Pivot shaft for a push-pull link in a robot arm. The link's eye swings between the two ears of a fork. All distances are from the fork's middle plane.

1. Ears: inner faces at 42 mm each side, bores 52 mm. The first ear has a 105 mm recess with its floor at 64 mm and four M6 threads on an 88 mm circle; its outer face is at 72 mm or just beyond.
2. Two taper roller bearings, bore 40 mm, sit in the eye. Their inner rings lie from 4 to 23 mm each side, with a spacer between.
3. A lip seal for a 50 mm shaft runs at 30 to 39 mm on the first ear's side.
4. On the other side a sleeve with a 40 mm bore reaches from 23 to 74 mm. An M40 x 1.5 ring nut, 9 mm thick, clamps it.
5. Peak load 64 kN across the shaft, reversing.
6. With the eye in the fork, the shaft goes in from the first ear; sleeve and nut follow. 400 a year.

Because the shaft enters from one side, its diameters only step down: a 104 mm head, a 52 mm land pressed into the first ear, 50 mm under the seal, then 40 mm to the end. The step at 23 mm is the shoulder against which the nut clamps bearings, spacer and sleeve.

Each ear takes 32 kN, about 42 mm outside its bearing's middle. In the 40 mm section that is 32,000 x 42 / 6,280 = 214 MPa. Where the shaft is smooth, tempered 42CrMo4 carries this with room for reversals, and is turned as delivered; the journals are ground afterwards.

The step at 23 mm has a radius of 0.8 mm in its inner corner. The first ear pushes 30 mm outside it, which gives 32,000 x 30 / 6,280 = 153 MPa; a sharp corner would raise that about threefold, to 460 MPa, and the steel bears about 400 in reversals. The radius clears the bearing's own 1 mm corner, and brings the peak down to about 350 MPa.

The head is 8 mm thick and fills the recess. Four M6 button screws, sunk 4 mm, keep the shaft from turning or creeping out. The thread runs from 74 to 86 mm, 3 mm past the nut, with a run-out groove before it.

The part in build123d (millimetres):

```python
"""Link shaft."""

import math
from dataclasses import dataclass
from build123d import *

PLAY = 0.04  # off a shaft that slips into its bore
CUP_PRESS = 0.03  # off the seat of a taper bearing's outer ring, N7
PRESS = 0.04  # on a steel pin, shaft or sleeve that is pressed into a casting
PITCH = {3: 0.5, 4: 0.7, 5: 0.8, 6: 1, 8: 1.25, 10: 1.5, 12: 1.75, 16: 2, 20: 2.5, 24: 3}
TAP_DRILL = {3: 2.5, 4: 3.3, 5: 4.2, 6: 5, 8: 6.8, 10: 8.5, 12: 10.2, 16: 14, 20: 17.5, 24: 21}
CLEAR = {3: 3.4, 4: 4.5, 5: 5.5, 6: 6.6, 8: 9, 10: 11, 12: 13.5, 16: 17.5, 20: 22, 24: 25}


def polar(r, angle, centre=(0, 0)):
    return centre[0] + r * math.cos(math.radians(angle)), centre[1] + r * math.sin(math.radians(angle))


def circle(d, count, start=0, centre=(0, 0)):
    """Spots on a bolt circle."""
    return [polar(d / 2, start + 360 * k / count, centre) for k in range(count)]


def facing(way, at):
    """The face that looks along way at that coordinate. Spots on it are (x, y) on a z face, (x, z) on a y face and (y, z) on an x face."""
    return way, at


@dataclass(frozen=True)
class Holes:
    """Equal holes in one face. tap: depth of the thread d; sink: (diameter, depth) of a counterbore; lead: chamfer at the mouth."""

    face: tuple
    spots: list
    d: float
    depth: float
    tap: float = 0
    sink: tuple = None
    lead: float = 0
    fine: float = 0

    @property
    def pitch(self):
        return self.fine or PITCH[self.d]

    @property
    def drill(self):
        return self.d if not self.tap else self.d - self.fine if self.fine else TAP_DRILL[self.d]

    @property
    def out(self):
        return Vector(*[(axis == self.face[0][1]) * int(self.face[0][0] + "1") for axis in "XYZ"])

    @property
    def mouths(self):
        k = "XYZ".index(self.face[0][1])
        return [Vector(*spot[:k], self.face[1], *spot[k:]) for spot in self.spots]

    def seats(self, lift=0):
        """Where the screws' heads bear."""
        return [Location(Plane(p + self.out * (lift - (self.sink[1] if self.sink else 0)), z_dir=self.out)) for p in self.mouths]


def tapped(face, spots, d, depth, through=False, fine=0):
    """Threads of that depth; a blind one is drilled three pitches deeper."""
    return Holes(face, spots, d, depth if through else depth + math.ceil(3 * (fine or PITCH[d])), tap=depth, fine=fine)


def broken(profile):
    """(diameter, z) corners of a turned profile, with the chamfer that a third number asks for."""
    out = []
    for before, corner, after in zip(profile[-1:] + profile[:-1], profile, profile[1:] + profile[:1]):
        if len(corner) == 2:
            out.append(corner)
            continue
        for other in (before, after):
            dr, dz = (other[0] - corner[0]) / 2, other[1] - corner[1]
            share = corner[2] / math.hypot(dr, dz)
            out.append((corner[0] + 2 * dr * share, corner[1] + dz * share))
    return out


def spun(profile):
    with BuildPart() as part:
        with BuildSketch(Plane.XZ):
            Polygon(*[(d / 2, z) for d, z in broken(profile)], align=None)
        revolve(axis=Axis.Z)
    return part.part


def ring(outside, inside, z0, z1, edge=0):
    """The profile of a plain ring or disc."""
    rim = (edge,) if edge else ()
    return [(inside, z0, *rim * bool(inside)), (outside, z0, *rim), (outside, z1, *rim), (inside, z1, *rim * bool(inside))]


def drill(*groups, turns=(0,), frames=None):
    """Takes these holes out of the piece that is being built, again at each of the turns about z, or on each of the frames."""
    tools = []
    for holes in groups:
        top, wall = -holes.sink[1] if holes.sink else 0, []
        if holes.sink:
            wall += [(holes.sink[0], 0), (holes.sink[0], top)]
        wall += [(holes.d + 2 * holes.lead, top), (holes.d, top - holes.lead)] if holes.lead else [(holes.d, top)]
        if 0 < holes.tap < holes.depth:
            wall += [(holes.d, -holes.tap), (holes.drill, -holes.tap), (holes.drill, -holes.depth)]
        else:
            wall += [(holes.d, -holes.depth)]
        tool = spun([(0, 0), *wall, (0, -holes.depth)])
        tools += [frame * (Plane(p, z_dir=holes.out) * tool) for p in holes.mouths for frame in frames or [Rot(0, 0, turn) for turn in turns]]
    add(tools, mode=Mode.SUBTRACT)


@dataclass(frozen=True)
class Pivot:
    """Two taper roller bearings back to back. Their outer rings are pressed against a shoulder; a nut clamps the inner ones on a spacer that is ground to set the preload."""

    bore: float
    outside: float
    width: float
    cup: float
    land: float  # where the lip seal runs
    seal_w: float
    cover_d: float
    cover_t: float
    bolts: float
    pitch: float
    nut_d: float
    nut_t: float
    ear: float  # the fork's bores
    shoulder: float
    spacer: float

    def half(self, gap):
        return gap / 2 + self.cup + CAGE_ROOM

    def seats(self, spot, gap, centre=0):
        """Both bearing seats, and the shoulder between them."""
        return [*[Holes(facing(way, centre + side * self.half(gap)), [spot], self.outside - CUP_PRESS, self.cup + CAGE_ROOM, lead=1) for way, side in (("+Z", 1), ("-Z", -1))], Holes(facing("+Z", centre + gap / 2), [spot], self.shoulder, gap)]

    def threads(self, spot, gap, centre=0):
        return [tapped(facing(way, centre + side * self.half(gap)), circle(self.bolts, 4, 45, spot), 6, 14) for way, side in (("+Z", 1), ("-Z", -1))]


CAGE_ROOM = 8
BIG = Pivot(65, 100, 23, 17.5, 80, 10, 140, 14, 120, 2, 85, 12, 82, 90, 72)  # 32013, seal 80 x 100 x 10, nut KMK 13
SMALL = Pivot(40, 68, 19, 14.5, 50, 8, 108, 12, 90, 1.5, 58, 9, 52, 60, 46)  # 32008, seal 50 x 68 x 8, nut KMK 8
CLOSE_GAP = 8
SPIGOT_H = 6
FORK_IN = 42
FORK_OUT = 72
HEAD_D = 104
HEAD_T = 8
HEAD_BOLTS = 88
PLATE_Z = 266
EAR_OUT = 140


def relief(d, pitch, z):
    """A thread's run-out groove: it begins at z, and the thread 4 further on."""
    return d - 1.5 * pitch, z, z + 4


def turned(profile, *holes, groove=None):
    with BuildPart() as part:
        add(spun(profile))
        if groove:
            add(spun(ring(groove[0] + 20, groove[0], *groove[1:])), mode=Mode.SUBTRACT)
        if holes:
            drill(*holes)
    return part.part


def shaft_profile(p, head_d, head_z, head_t, land, ear, gap, end, pilot=0):
    """A pivot shaft about the link's middle plane: head at -z, the land that is pressed into the first ear, the seal's land, the journals, and the nut's thread up to end."""
    shoulder, top = -gap / 2 - p.width, -head_z - head_t
    socket = [(0, top + SPIGOT_H + 1), (pilot, top + SPIGOT_H + 1), (pilot, top, 0.5)] if pilot else [(0, top)]
    return [*socket, (head_d, top, 1), (head_d, -head_z, 0.5), (land + PRESS, -head_z), (land + PRESS, -ear, 0.8), (p.land - PLAY, -ear), (p.land - PLAY, shoulder, 1), (p.bore, shoulder), (p.bore, end, 1.5), (0, end)]


NUT_Z = {"link": FORK_OUT + 2, "wrist": EAR_OUT + 1, "elbow": PLATE_Z + CLOSE_GAP / 2 + BIG.width}
LINK_SHAFT = shaft_profile(SMALL, HEAD_D, FORK_OUT - HEAD_T, HEAD_T, SMALL.ear, FORK_IN, CLOSE_GAP, NUT_Z["link"] + SMALL.nut_t + 3)
RELIEFS = {name: relief(p.bore, p.pitch, NUT_Z[name] - 4) for name, p in (("link", SMALL), ("wrist", SMALL), ("elbow", BIG))}
LINK_HEAD_HOLES, WRIST_HEAD_HOLES = [Holes(facing("-Z", -z), circle(HEAD_BOLTS, 4, 45), CLEAR[6], HEAD_T, sink=(12, 4)) for z in (FORK_OUT, EAR_OUT)]

SHOULDER_Z, SHOULDER_R = -CLOSE_GAP / 2 - SMALL.width, 0.8  # the radius in the shoulder's inner corner clears the bearing's corner of 1

with BuildPart() as shaft:
    add(turned(LINK_SHAFT, LINK_HEAD_HOLES, groove=RELIEFS['link']))
    rims = shaft.edges().filter_by(GeomType.CIRCLE).filter_by_position(Axis.Z, SHOULDER_Z - 0.01, SHOULDER_Z + 0.01)
    fillet(rims.sort_by(SortBy.LENGTH)[0], SHOULDER_R)

result = shaft.part
```
